A suction gripper has a hollow aluminium body, 130 × 48 mm in section, that serves as its vacuum chamber. This part closes each end.

Datum: the middle of the part's sealing face; z outward.

- A flat rubber gasket lies between body and part.
- M5 threads in the body at (±58, ±17), 14 mm deep.
- An ejector's nose, 15.9 mm in diameter, comes through the middle and ends at z = 13. It blows out there and must stay open. Its O-ring sits at z = 5 and seals in this part. The part is slipped over the nose by hand.
- Foam runs out under the body's lower face, so nothing may reach below that.
- The gripper works close beside stacked cartons: no screw may stand proud of the outer face.
- Vacuum up to 0.8 bar. 400 a year.

Vacuum pulls the cover inward with at most 130 × 48 × 0.08 = 500 N, so strength is easy. The ejector and the screw heads set the shape.

The cover is 14 mm thick. A panel 18 mm wide and 1 mm deep runs across the outlet from side to side, so the nose ends level with the panel's floor and just behind the outer face. The 16 mm bore seals on the O-ring, and a 0.5 mm chamfer inside lets the ring slide in unharmed.

The panel runs out at both sides to keep the outlet open. One of 60 mm would end 38 mm short of each side of the cover, so a carton that lies flat against the outer face would shut it, and the gripper could lose its vacuum and drop its load. Run out, it leaves the air two ways out, each 18 × 1 mm. A width of 22 mm would take the whole land between the corner steps, and the screw heads would stand 0.5 mm above what is left there. At 18 mm, a strip of land 2 mm wide stays at full height along each step.

Each corner steps back 5.5 mm, which sinks a 5 mm screw head by 0.5 mm. The steps are open to the edge, so they trap no dust as counterbores would. Under the heads 8.5 mm of metal remains to press the gasket evenly.

The cover is as high as the body and 136 mm wide, 3 mm over it on each side. It is milled from 6061-T6.

CAD program (OpenSCAD, mm):

```openscad
// End cover. Its corners step back for the screws' heads, and a shallow panel runs from side to side across the ejector's outlet.

$fn = 96;

CLEARANCE = 5.5;  // M5
LEAD = 0.5;  // lead-in chamfer
BODY_H = 48;
PORT_X = 58;
PORT_Z = 17;
COVER_W = 136;
COVER_T = 14;
COVER_CORNER = 3;
CORNER_AT = [52, 11];
CORNER_R = 7.5;
CORNER_DEPTH = 5.5;
PANEL_RECESS = [160, 18];  // longer than the cover is wide: the air gets out at both sides
PANEL_RECESS_DEPTH = 1;
EJECTOR_NOSE = 16;
eps = 0.01;

module at_corners(x, y) {
    for (a = [-1, 1], b = [-1, 1])
        translate([a * x, b * y, 0]) children();
}

module rounded_rectangle(w, h, r) {
    offset(r = r) square([w - 2 * r, h - 2 * r], center = true);
}

module cover_outline() {
    rounded_rectangle(COVER_W, BODY_H, COVER_CORNER);
}

module corner_steps() {
    translate([0, 0, COVER_T - CORNER_DEPTH])
        linear_extrude(CORNER_DEPTH + eps)
            at_corners(CORNER_AT[0] + BODY_H / 2, CORNER_AT[1] + BODY_H / 2)
                rounded_rectangle(BODY_H, BODY_H, CORNER_R);
}

module cover_recess() {
    translate([0, 0, COVER_T - PANEL_RECESS_DEPTH])
        linear_extrude(PANEL_RECESS_DEPTH + eps)
            square(PANEL_RECESS, center = true);
}

module cover_screws() {
    at_corners(PORT_X, PORT_Z)
        translate([0, 0, -eps])
            cylinder(h = COVER_T + 2 * eps, d = CLEARANCE);
}

module ejector() {
    translate([0, 0, -eps]) {
        cylinder(h = COVER_T + 2 * eps, d = EJECTOR_NOSE);
        cylinder(h = LEAD + eps, r1 = EJECTOR_NOSE / 2 + LEAD + eps, r2 = EJECTOR_NOSE / 2);
    }
}

difference() {
    linear_extrude(COVER_T) cover_outline();
    corner_steps();
    cover_recess();
    cover_screws();
    ejector();
}
```
